Design the gear that passes a hand dial's turn to a lifting screw in a mower. It also locates the dial, carries its seal and gives it nine click positions, 40° apart.

Datum: the face of a 20 mm boss on which the gear rests. A stub 12 mm across at its foot, tapering 0.6° and 10 mm high, is its pivot. The pinion, 72 mm away, has 24 teeth of module 1.5 and must turn three times as fast. A 5 mm ball presses up with 4 N at 44 mm radius. In mid travel it stands 50° anticlockwise, seen from above, from the side on which the dial's flat lies.

The lid's underside is at 9 mm. A 6 mm peg on it, 51 mm from the axis on the ball's side, ends at 6.8 mm and keeps the ball from tipping the gear up. The lid's collar, bored 20.3 mm, ends at 18.9 mm and holds an O-ring 17 x 2 centred at 17.3 mm. The dial has a 16.25 mm bore with a flat at 6.9 mm, and is screwed down at 28 mm with a 2.9 mm tapping screw. A forced dial gives 2 N m. 20,000 a year.

Three to one against 24 teeth means 72 teeth of module 1.5, on a 108 mm pitch circle. At 2 N m the teeth carry 2 / 0.054 = 37 N, little for a face 6.5 mm wide. Moulded acetal suits the teeth, the pivot and the ball, which all slide.

Gear and stem are one piece, so no joint can slip between dial and teeth. The web is 2.5 mm thick, stiffened by nine long ribs. Nine short ribs between them brace the stem under the lid. Nine holes of 3.8 mm at 44 mm radius catch the ball.

The stem is hollow and turns on the stub with 0.3 mm of play. A neck of 17 mm carries the O-ring: the gap to the collar is 1.65 mm, which squeezes the 2 mm cord by 17.5 %. Above it the stem is 16 mm across, with a flat 6.8 mm from the axis, so the dial fits one way only. A boss inside takes its screw.

The part in FreeCAD (millimetres):

```python
"""Dial gear. The face of the boss on which it rests lies at z = GEAR_Z, not at 0."""

import math
import FreeCAD as App
import Part
from FreeCAD import Vector

LID_WALL = 2.5
POD_Z = 186
SMALL_PILOT = 2.3
SMALL_BOSS = 6.4
DIAL_SEAL_Z, DIAL_SEAT_Z, DIAL_STEM = 191.8, 202.5, (16, 6.8)  # the stem's flat lets the dial go on one way only
MODULE = 1.5
WHEEL_TEETH = 72
GEAR_Z = 174.5
GEAR_H = 6.5
DETENT_R = 44
DETENT_ANGLE = 50
DETENTS = 9
DETENT_HOLE = 3.8


def polar(r, angle):
    return Vector(r * math.cos(math.radians(angle)), r * math.sin(math.radians(angle)), 0)


def post(d, z0, z1, draft=1.0):
    """A round post or hole of diameter d at z0, narrowing toward z1 by the draft."""
    foot, way, h = Vector(0, 0, z0), Vector(0, 0, z1 - z0), abs(z1 - z0)
    if draft:
        return Part.makeCone(d / 2, d / 2 - h * math.tan(math.radians(draft)), h, foot, way)
    return Part.makeCylinder(d / 2, h, foot, way)


def flatted(d, flat, z0, z1, draft):
    """A round post with one flat, flat from its centre at z0, narrowing by the draft."""
    top = flat - (z1 - z0) * math.tan(math.radians(draft))
    points = [Vector(flat, -d, z0), Vector(d, -d, z0), Vector(d, -d, z1), Vector(top, -d, z1)]
    side = Part.Face(Part.makePolygon(points + points[:1])).extrude(Vector(0, 2 * d, 0))
    return post(d, z0, z1, draft).cut(side)


def hole(d, z0, z1, draft=0.6, lead=0.4):
    """A hole from its mouth at z0, with a lead-in, narrowing by the draft."""
    way = math.copysign(lead, z1 - z0)
    mouth = Part.makeCone(d / 2 + lead, d / 2, lead, Vector(0, 0, z0), Vector(0, 0, way))
    return mouth.fuse(post(d, z0 + way, z1, draft))


def rib(a, b, z0, z1, t=2.0):
    """A straight rib along x from a to b, t thick at its root z0."""
    wires = []
    for z, inset in ((z0, 0), (z1, (z1 - z0) * math.tan(math.radians(0.6)))):
        x0, x1, y = a + inset, b - inset, t / 2 - inset
        points = [Vector(x0, -y, z), Vector(x1, -y, z), Vector(x1, y, z), Vector(x0, y, z)]
        wires.append(Part.makePolygon(points + points[:1]))
    return Part.makeLoft(wires, True, True)


def around(solid, count, r=0, start=0):
    """Copies of the feature, moved out by r and spread around the axis."""
    moved = solid.translated(Vector(r, 0, 0))
    return [moved.rotated(Vector(0, 0, 0), Vector(0, 0, 1), start + 360 * k / count) for k in range(count)]


def gear_plan(teeth):
    """Involute teeth of 20 degrees, with 0.2 of backlash in the pair; the first points along x."""
    pitch = MODULE * teeth / 2
    base, root, tip = pitch * math.cos(math.radians(20)), pitch - 1.25 * MODULE, pitch + MODULE

    def involute(r):
        a = math.acos(base / r)
        return math.tan(a) - a

    def half(r):
        return math.degrees((math.pi * MODULE / 2 - 0.1) / (2 * pitch) + involute(pitch) - involute(r))

    edges = []
    for k in range(teeth):
        at = 360 * k / teeth
        rise = [polar(r, at - half(r)) for r in (root, pitch, tip)]
        fall = [polar(r, at + half(r)) for r in (tip, pitch, root)]
        following = polar(root, at + 360 / teeth - half(root))
        edges += [
            Part.Arc(*rise).toShape(),
            Part.LineSegment(rise[-1], fall[0]).toShape(),
            Part.Arc(*fall).toShape(),
            Part.LineSegment(fall[-1], following).toShape(),
        ]
    return Part.Face(Part.Wire(edges))


web, collar = GEAR_Z + 2.5, POD_Z + 7.5

gear = gear_plan(WHEEL_TEETH).translated(Vector(0, 0, GEAR_Z)).extrude(Vector(0, 0, GEAR_H))
gear = gear.cut(post(MODULE * WHEEL_TEETH - 9, GEAR_Z + GEAR_H, web))

features = [
    post(20, web, DIAL_SEAL_Z - 1, 0.6),
    post(17, web, collar, 0),
    flatted(*DIAL_STEM, collar, DIAL_SEAT_Z, 0.6),
]
features += around(rib(9, 50, web, GEAR_Z + 6, 1.8), DETENTS, start=DETENT_ANGLE + 180 / DETENTS)
features += around(rib(9, 14, web, POD_Z - LID_WALL - 0.5, 1.8), DETENTS, start=DETENT_ANGLE)  # these run under the lid
gear = gear.multiFuse(features).removeSplitter()

gear = gear.cut(post(12.3, GEAR_Z, collar - 2.5, 0.6).fuse(post(10, collar - 2.5, DIAL_SEAT_Z - 2.2)))
gear = gear.fuse(post(SMALL_BOSS, DIAL_SEAT_Z - 2.2, DIAL_SEAT_Z - 10.2)).removeSplitter()
gear = gear.cut(hole(SMALL_PILOT, DIAL_SEAT_Z, DIAL_SEAT_Z - 8.5))
gear = gear.cut(around(post(DETENT_HOLE, GEAR_Z, web, 0), DETENTS, DETENT_R, DETENT_ANGLE))

result = gear.removeSplitter()
Part.show(result)
```
